This stepped pulley drives the spindle of a 12-speed drill press through one Z-section V-belt, moved by hand between four levels. Measure z in mm upward from the lower edge of the lowest level.

Pitch diameters are 144, 132, 119 and 106, centred at z 6.5, 19.5, 32.5 and 45.5. The pulley sits on a 20 mm sleeve with a key 6 wide, 1.5 proud and 36 long, at z 11 to 47. It rests on the inner ring of a 6004 bearing, 27 across, at z 8, and a nut clamps it at z 52.

The bearing's housing, 54 outside, rises round the sleeve to z 13. A circlip inside it leaves a 36 opening at z 8 to 10. The belt case's walls stand 80 from the axis.

The greatest torque is 22.8 N m, on the 144 step at the motor's peak, and 11.4 N m at its rated load; the top speed is 2,510 rpm. Volume: 10,000 yearly.

Four belt levels have to fit over a bearing housing that reaches 13 mm into the pulley, so the pulley is hollow from below. That puts the lowest groove almost level with the bearing. The hardest net pull, 22.8 / 0.072 = 317 N on the 144 mm step, then has little overhang.

At this volume a die pays, and it forms the stepped hollow directly. The aluminium is about 2.5 mm thick under the groove roots, and a 4 mm web at the top joins steps and hub. Grooves and bore are turned in one chucking, so the belt runs true. The groove angle is 38°, as all four steps are over 80 mm.

The hub's foot is bevelled down to 26 mm. It bears on the turning inner ring only and passes inside the circlip.

At 22.8 N m the key pushes with 2,280 N on at least 1.5 x 30 mm, which is 51 MPa, about a third of the 160 MPa at which die-cast A380 yields.

The part in CadQuery (millimetres):

```python
"""Spindle pulley."""

from math import radians, tan
import cadquery as cq

DIE_WALL, DIE_DRAFT, DIE_R = 3, 3, 1.5  # die castings
LEAD_IN = 0.5
B6004 = (20, 42, 12)
KEY = (6, 4, 36)
KEY_WAY = 1.6
BELT_W = 8.5
BELT_ABOVE = 2
GROOVE_BELOW = 7
GROOVE_ANGLES, SMALL_PULLEY = (34, 38), 80  # ISO 4183: up to that pitch diameter, and over it
SLEEVE_Z = 725
SLEEVE_SPACER = 4
SLEEVE_FLANGE = (26, 3)
SLEEVE_STACK = 2 * B6004[2] + SLEEVE_SPACER
PULLEY_Z, STEP_H = 745, 13
SPINDLE_STEPS = (144, 132, 119, 106)
PULLEY_H = STEP_H * len(SPINDLE_STEPS)
PULLEY_FOOT = SLEEVE_Z + SLEEVE_STACK - PULLEY_Z
PULLEY_WALL = 2.5


def turned(profile, r=0):
    """Revolves (radius, z) points about z; the corners may be rounded."""
    half = cq.Sketch().polygon([*profile, profile[0]])
    if r:
        half = half.vertices().fillet(r).reset()
    return cq.Workplane("XZ").placeSketch(half).revolve(360, (0, 0, 0), (0, 1, 0))


def groove_half(d, out):
    """Half the width of a belt groove, so far outside its pitch diameter."""
    return BELT_W / 2 + out * tan(radians(GROOVE_ANGLES[d > SMALL_PULLEY] / 2))


def pulley_cone(steps):
    """The stepped and grooved outside."""
    profile = [(0, 0)]
    for k, d in enumerate(steps):
        rim, root, mid = d / 2 + BELT_ABOVE, d / 2 - GROOVE_BELOW, (k + 0.5) * STEP_H
        mouth, floor = groove_half(d, BELT_ABOVE), groove_half(d, -GROOVE_BELOW)
        profile += [
            (rim, mid - STEP_H / 2),
            (rim, mid - mouth),
            (root, mid - floor),
            (root, mid + floor),
            (rim, mid + mouth),
            (rim, mid + STEP_H / 2),
        ]
    return turned([*profile, (0, PULLEY_H)])


def pulley_hollow(steps, hub_r, depth):
    """The section of the cored room under the grooves and round the hub, from the open end."""
    slope, past = tan(radians(DIE_DRAFT)), -DIE_WALL
    levels = [past, *[k * STEP_H - DIE_WALL / 2 for k in range(1, len(steps))], depth]
    stairs = [
        (d / 2 - GROOVE_BELOW - PULLEY_WALL + ((k + 0.5) * STEP_H - z) * slope, z)
        for k, d in enumerate(steps)
        for z in levels[k:k + 2]
    ]
    return [*stairs, (hub_r + depth * slope / 2, depth), (hub_r + past * slope / 2, past)]


def spindle_pulley_casting():
    """Hollow below, where it drops over the bearing's housing; its hub bears on the bearing's inner ring."""
    hub_r = B6004[0] / 2 + KEY_WAY + DIE_WALL + 1
    hollow = turned(pulley_hollow(SPINDLE_STEPS, hub_r, PULLEY_H - DIE_WALL - 1), DIE_R)
    foot = turned([
        (0, 0),
        (2 * hub_r, 0),
        (hub_r + 2, PULLEY_FOOT + 3),
        (SLEEVE_FLANGE[0] / 2, PULLEY_FOOT),
        (0, PULLEY_FOOT),
    ])
    return pulley_cone(SPINDLE_STEPS).cut(hollow).cut(foot)


key_way = cq.Workplane("XY").box(
    B6004[0] / 2 + KEY_WAY, KEY[0], PULLEY_H, centered=(False, True, False)
)

result = (
    spindle_pulley_casting()
    .faces(">Z")
    .workplane(origin=(0, 0, PULLEY_H))
    .cskHole(B6004[0], B6004[0] + 2 * LEAD_IN, 90)
    .cut(key_way)
)
```
